At the upper end of each electric leg a 60 mm chromed rod slides out of the barrel. The cap closes that end, guides the rod and keeps dust out.

Datum: rod axis, barrel end face at z 0, z outward.

- The barrel's end is turned to 132.94 mm over the last 43 mm. It has six M8 threads, 24 deep, on a 116 mm circle. Its 100 mm bore is honed and must stay untouched.
- Rod bush: 60 × 65 × 30, starting at z 0.
- Rod wiper: 60 × 70 × 7, outermost.
- An end buffer, 62 to 86 mm across, is bonded to the cap's inner face and can push outward with 33 kN.
- With the leg drawn in, a 120 mm wide housing comes down to z 73.

Normal indoor dust; 60 a year.

The rod must run in line with the honed bore, yet the bore may not be used for centring. So the cap grips the barrel from outside: a 133 mm socket, 42 mm deep, slips over the turned end. Socket and 65 mm bush seat are cut in one chucking, from 6061-T6 bar.

From the barrel's face outward come the bush's 30 mm, a 2 mm lip of 61 mm bore, and the wiper's seat. The cap therefore ends at z 39, well short of the housing that comes down to z 73. The outside is 145 mm, which leaves the collar a 6 mm wall.

The buffer's 33 kN pulls on six M8 screws, 5.5 kN each. Their heads sit in counterbores 9 mm deep, so nothing stands proud.

The model, in build123d:

```python
"""Front cap. The barrel's end face, z 0 in the brief, lies at z 1027 here; z runs outward in both."""

import math
from build123d import *

CLEAR = {3: 3.4, 4: 4.5, 5: 5.5, 6: 6.6, 8: 9, 10: 11, 12: 13.5, 16: 17.5, 20: 22}  # ISO 273 medium
COUNTERBORE = {8: 15, 10: 18, 16: 26, 20: 33}


def sin(degrees):
    return math.sin(math.radians(degrees))


def cos(degrees):
    return math.cos(math.radians(degrees))


def polar(radius, angles):
    return [(radius * cos(a), radius * sin(a)) for a in angles]


def level(spots, z):
    return [(x, y, z) for x, y in spots]


def steps(start, *rows, bore=False, lead=0.5):
    """The line (r, z) of a stepped diameter from rows (d, end z[, chamfer]); every standing edge has its lead-in, unless its chamfer is 0."""
    line, sign = [], -1 if bore else 1
    for k, (d, end, *own) in enumerate(rows):
        c = own[0] if own else lead
        stands = lambda other: c and (not 0 <= other < len(rows) or sign * (d - rows[other][0]) > 2 * c)
        line += [(d / 2 - sign * c, start), (d / 2, start + c)] if stands(k - 1) else [(d / 2, start)]
        line += [(d / 2, end - c), (d / 2 - sign * c, end)] if stands(k + 1) else [(d / 2, end)]
        start = end
    return line


def half_section(outside, bore=(), grooves=(), recesses=()):
    """What is revolved about z. grooves lie outside and recesses inside, each as (d, from z, to z)."""
    ring = lambda points: Face(Wire.make_polygon([(r, 0, z) for r, z in points]))
    face = ring([*outside, *(bore or [(0, outside[0][1]), (0, outside[-1][1])])[::-1]])
    for far, slots in ((max(r for r, _ in outside) + 1, grooves), (0, recesses)):
        for d, z0, z1 in slots:
            face -= ring([(d / 2, z0), (far, z0), (far, z1), (d / 2, z1)])
    return face


BARREL_TOP = 1027
TIES = polar(58, range(0, 360, 60))
ROD_D = 60
CAP_D, CAP_Z, CAP_TOP, CAP_BORE_DEEP, CAP_SOCKET = 145, 985, 1066, 9, 133  # its collar is centred on the barrel's turned end
BUSH, WIPER = (60.06, 65, 30), (60, 70, 7)  # ISO 3547 in a seat of 65 H7
BUSH_TOP = BARREL_TOP + BUSH[2]
CAP = dict(outside=steps(CAP_Z, (CAP_D, CAP_TOP, 2)), bore=steps(CAP_Z, (CAP_SOCKET, BARREL_TOP), (BUSH[1], BUSH_TOP), (ROD_D + 1, CAP_TOP - WIPER[2]), (WIPER[1], CAP_TOP), bore=True))

with BuildPart() as cap:
    revolve(half_section(**CAP), axis=Axis.Z)
    with Locations(*level(TIES, CAP_TOP)):
        CounterBoreHole(CLEAR[8] / 2, COUNTERBORE[8] / 2, CAP_BORE_DEEP)

result = cap.part
```
